- Returns cold R-134a vapour from the evaporator to the compressor in a refrigerated bath.
- Datum: mouth of the compressor's suction stub, which opens towards +Y with an 8.1 mm bore. X is forward, Z up.
- Evaporator outlet: mouth at X 90, Y 10, Z 86.5, facing down, 8.1 mm bore, stainless steel 304.
- The compressor moves on rubber mounts; the evaporator doesn't.
- Vapour can be colder than −30 °C in damp room air, so lagging of 28 mm outside diameter goes over the line.
- Room for line and lagging: the fan begins at X 173, the side panel is at Y 143. A hot 8 mm pipe runs at Z 30, along Y 60 from X 90 to 155, then back along X 155 to Y −25, where it rises.
- The circuit must hold 18 bar. In cold running it falls below atmospheric pressure, so a leak would draw in air.
- 2,000 a year.

The mouths are only 125 mm apart, and a pipe that short would pass the compressor's movement straight into its joints. I make the line about 430 mm long, as an open loop.

- **Route:** out to Y 85, up 60 mm, forward 147 mm, 75 mm sideways to Y 10, then back under the outlet and up into it. Legs in all three directions let the loop give whichever way the compressor rocks.
- **Hot pipe:** the upper run lies at Z 60. Its lagging passes 12 mm above the hot pipe, so the two don't touch.
- **Tube:** soft copper, 8 × 0.8 mm, from a CNC bender. With 0.05 mm all round in both 8.1 mm bores it can be brazed, which leaves no fitting to loosen and let air in. The joint to the stainless steel outlet takes silver alloy and flux; copper-phosphorus alloy would make it brittle.
- **Bends:** five, at 16 mm radius, twice the diameter.
- **Wall:** 18 bar gives 1.8 × 6.4 / (2 × 0.8) = 7.2 MPa.

The part in FreeCAD (millimetres):

```python
"""Suction line."""

import math

import FreeCAD as App
import Part
from FreeCAD import Vector

Z = Vector(0, 0, 1)
HEAVY = 1.5
FOOT_H = 13
FLOOR_Z = FOOT_H + HEAVY
LINE = (8, 0.8, 16)
SOCKET = 8
LEG_Z = 185
COIL_OUT = Vector(-45, 60, 0)
MOUNT_H = 14
COMPRESSOR_AT = Vector(-90, -45, FLOOR_Z + MOUNT_H)
SUCTION_AT = COMPRESSOR_AT + Vector(-45, 95, 70)


def route(points, radius):
    edges = []
    start = points[0]
    for before, corner, after in zip(points, points[1:], points[2:]):
        u = (before - corner).normalize()
        v = (after - corner).normalize()
        half = u.getAngle(v) / 2
        setback = radius / math.tan(half)
        a = corner + u * setback
        b = corner + v * setback
        middle = corner + (u + v).normalize() * (radius / math.sin(half) - radius)
        edges.append(Part.LineSegment(start, a).toShape())
        edges.append(Part.Arc(a, middle, b).toShape())
        start = b
    edges.append(Part.LineSegment(start, points[-1]).toShape())
    return Part.Wire(edges)


def pipe(path, d, wall):
    first = path.Edges[0]
    start = first.valueAt(first.FirstParameter)
    direction = first.tangentAt(first.FirstParameter)

    def rod(radius):
        profile = Part.Wire(Part.makeCircle(radius, start, direction))
        return path.makePipeShell([profile], True, False)

    return rod(d / 2).cut(rod(d / 2 - wall))


SUCTION_LOOP = (147, 85, 60)
SUCTION_END = COIL_OUT + Z * (LEG_Z + SOCKET) - SUCTION_AT
SUCTION_PATH = [Vector(0, -SOCKET, 0), Vector(0, SUCTION_LOOP[1], 0), Vector(0, *SUCTION_LOOP[1:]),
                Vector(*SUCTION_LOOP),
                *[Vector(x, SUCTION_END.y, SUCTION_LOOP[2]) for x in (SUCTION_LOOP[0], SUCTION_END.x)],
                SUCTION_END]
points = SUCTION_PATH
stock = LINE

result = pipe(route(points, stock[2]), *stock[:2])
Part.show(result)
```
